Shelves in a vacuum drying oven get their heat from the side walls. Pairs of these rails carry the shelves and bring that heat to them.

- The walls are 502 mm apart and the chamber is 546 mm deep. The rails of one wall follow each other at 30 mm pitch.
- A shelf is an aluminium tray 489 mm wide and 533 mm deep, with an upright lip 12.7 mm high.
- Shelf and load weigh 105 N on a pair. The shelf is drawn out by hand when loaded and must not tip.
- Under vacuum each wall bows in by up to 0.6 mm, and a hot shelf grows 0.7 mm more than the chamber. It must still slide.
- Customers' trays, 430 mm wide and 25 mm high, stand on the shelves and pass the rails above.
- Surroundings: 250 °C, vacuum, water and alcohol vapour, wiping with alcohol.
- An oven has 14 pairs; 16,800 rails a year.

At 16,800 a year a progressive die pays, so the rail is a stamped channel of 1.5 mm sheet. 316L stands the vapours and can be spot welded to a stainless wall.

The web, 17.5 mm high, lies flat on the heated wall and takes up its heat. The shelf slides on the lower flange. The upper flange is 1.8 mm above the shelf's lip, so a drawn shelf tilts only that far before it is held. Both flanges reach 21 mm from the wall. That leaves 460 mm between opposite rails for a 430 mm tray.

Three beads in the web, 220 mm apart, stand 3 mm proud and guide the shelf sideways. Between the beads of a pair are 502 − 2 × 4.5 = 493 mm, or 4 mm of play. Heat and vacuum take about 2 mm of it. At 510 mm long, the rail stops 18 mm short of each end of the chamber.

The part in CadQuery (millimetres):

```python
"""Shelf rail."""

import cadquery as cq

SHEET = 1.5
RAIL_L, RAIL_W, RAIL_H = 510, 21, 17.5  # a channel: its upper flange lies 1.8 over the shelf's lip and keeps a drawn shelf level
RAIL_MID, RAIL_GUIDE, RAIL_GUIDE_PITCH = RAIL_H / 2 - SHEET, (20, 2.5, 3), 220  # three beads in its web leave a shelf 4 of play, of which heat and vacuum take 2
RAIL_GUIDES, RAIL_GUIDE_R = [(k * RAIL_GUIDE_PITCH, RAIL_MID) for k in (-1, 0, 1)], 1


def plain_shelf_rail():
    inside = (
        cq.Workplane("XY", origin=(SHEET, 0, 0))
        .box(RAIL_W - SHEET, RAIL_L, RAIL_H - 2 * SHEET, centered=(False, True, False))
        .edges("|Y and <X")
        .fillet(SHEET)
    )
    return (
        cq.Workplane("XY", origin=(0, 0, -SHEET))
        .box(RAIL_W, RAIL_L, RAIL_H, centered=(False, True, False))
        .edges("|Y and <X")
        .fillet(2 * SHEET)
        .cut(inside)
    )


length, width, height = RAIL_GUIDE
bead = (
    cq.Workplane("YZ")
    .placeSketch(
        cq.Sketch()
        .rect(length + 2 * height, width + 2 * height)
        .vertices()
        .fillet(RAIL_GUIDE_R + height)
    )
    .extrude(height, taper=45)
)

rail = plain_shelf_rail()
for y, z in RAIL_GUIDES:
    rail = rail.union(bead.translate((SHEET, y, z))).cut(bead.translate((0, y, z)))

result = rail
```
